A potted winch drive sits on the front of a drone's hollow aluminium beam and needs a cover against spray and knocks. Take the datum at the middle of the beam's front face, which is 66 mm high: x across, y up, z forward. The drive is 60 x 62 mm and 16 mm thick. Its plugs reach up to y 41.5 over a width of 42 mm. Nine cables up to 10 mm thick leave them and run back over the beam's top edge, between x -20 and 20, centred about y 39. Pilot holes for 3.5 mm tapping screws are at x ±39, y 12. The drive itself is held by 3.5 x 25 screws whose heads sit at z 16, and the cover should use the same ones. 2,000 are needed a year.

The plugs' upper corners lie 46.5 mm from the datum. A round cover of 103 mm with 2.2 mm walls clears them by about 2 mm, and a round shape has no corner to catch a sling or a line.

It is taller than the beam by 18.5 mm above and below. The upper overhang is the way out for the cables, so the cover needs no holes or grommets. The lower one lets water drop out, which is enough because the drive is potted.

The cover is 24 mm high, which leaves about 6 mm over the drive. The two screws stand in wells 8 mm deep, so their heads also sit at z 16 and the drive's 25 mm screws fit. The posts below the wells, which taper from 8.1 to 7.6 mm, carry the clamping force to the beam, and clear the drive by about 5 mm.

I mould it in PA6-GF30, with a rounded front edge and slightly tapered sides. The wells set its diameter: in a cover of 100 mm their outsides would stand only 0.4 to 0.6 mm from the side wall, over a depth of about 6 mm, and so thin a blade of mould steel would soon break. At 103 mm that steel is about 2 mm thick.

CAD program (build123d, mm):

```python
"""Driver cover."""

import math
from build123d import *

DRAFT = 1
DRIVE_BOX_D = 103  # leaves about 2 mm of mould steel between the wells and the side wall
DRIVE_BOX_H = 24
DRIVE_BOX_SCREWS = (39, 12)


def tan(degrees):
    return math.tan(math.radians(degrees))


def corners(points, r=0):
    """Each corner of an outline, anticlockwise: its point, radius, and the ways in and out."""
    spots = [(Vector(p[0], p[1]), p[2] if len(p) > 2 else r) for p in points]
    if sum(a.cross(b).Z for (a, _), (b, _) in zip(spots, spots[1:] + spots[:1])) < 0:
        spots.reverse()
    return [(b, radius, (b - a).normalized(), (c - b).normalized()) for (a, _), (b, radius), (c, _) in zip(spots[-1:] + spots, spots, spots[1:] + spots[:1])]


def sketch(points, r=0, z=0):
    """A polygon with rounded corners, at height z."""
    arcs = []
    for p, radius, u, v in corners(points, r):
        half, p = math.radians(u.get_angle(v)) / 2, p + Vector(0, 0, z)
        back = radius * math.tan(half)
        arcs.append((p - u * back, p + (v - u).normalized() * (radius / math.cos(half) - radius), p + v * back) if radius else (p, None, p))
    edges = []
    for (a, m, b), (c, _, _) in zip(arcs, arcs[1:] + arcs[:1]):
        edges += [Edge.make_three_point_arc(a, m, b)] if m is not None else []
        edges += [Edge.make_line(b, c)] if (c - b).length > 1e-6 else []
    return Face(Wire(edges))


def turned(profile, x=0, y=0):
    """A profile of (radius, z) revolved about an upright axis."""
    with BuildPart() as p:
        revolve(Plane.XZ * sketch(profile), Axis.Z)
    return Pos(x, y) * p.part.solid()


def rod(d, z0, z1, x=0, y=0, draft=0):
    if draft:
        return turned([(0, z0), (d / 2, z0), (d / 2 - abs(z1 - z0) * tan(draft), z1), (0, z1)], x, y)
    return Solid.make_cylinder(d / 2, abs(z1 - z0), Plane((x, y, min(z0, z1))))


def cored(d, narrow, wide, x=0, y=0):
    """What a core pin leaves: a hole of d at its narrow end."""
    return rod(d, narrow, wide, x, y, -0.7)


def join(*solids):
    add(list(solids))


def cut(*solids):
    add(list(solids), mode=Mode.SUBTRACT)


DRIVE_BOX_SPOTS = [(s * DRIVE_BOX_SCREWS[0], DRIVE_BOX_SCREWS[1]) for s in (-1, 1)]


def drive_box_body(wall=0):
    r = DRIVE_BOX_D / 2 - wall
    return turned([(0, 0), (r, 0), (r - 0.8, DRIVE_BOX_H - wall, 5 - wall), (0, DRIVE_BOX_H - wall)])


def drive_box_wells():
    return [rod(8.6, DRIVE_BOX_H, DRIVE_BOX_H - 8, x, y, DRAFT) for x, y in DRIVE_BOX_SPOTS]


with BuildPart() as p:
    add(drive_box_body())
    cut(drive_box_body(2.2))
    join(*(rod(d, DRIVE_BOX_H - 1, z, x, y, DRAFT) for x, y in DRIVE_BOX_SPOTS for d, z in ((12, DRIVE_BOX_H - 10), (8.4, 0))))
    cut(*drive_box_wells(), *(cored(3.8, DRIVE_BOX_H - 8, 0, x, y) for x, y in DRIVE_BOX_SPOTS))

result = p.part
```
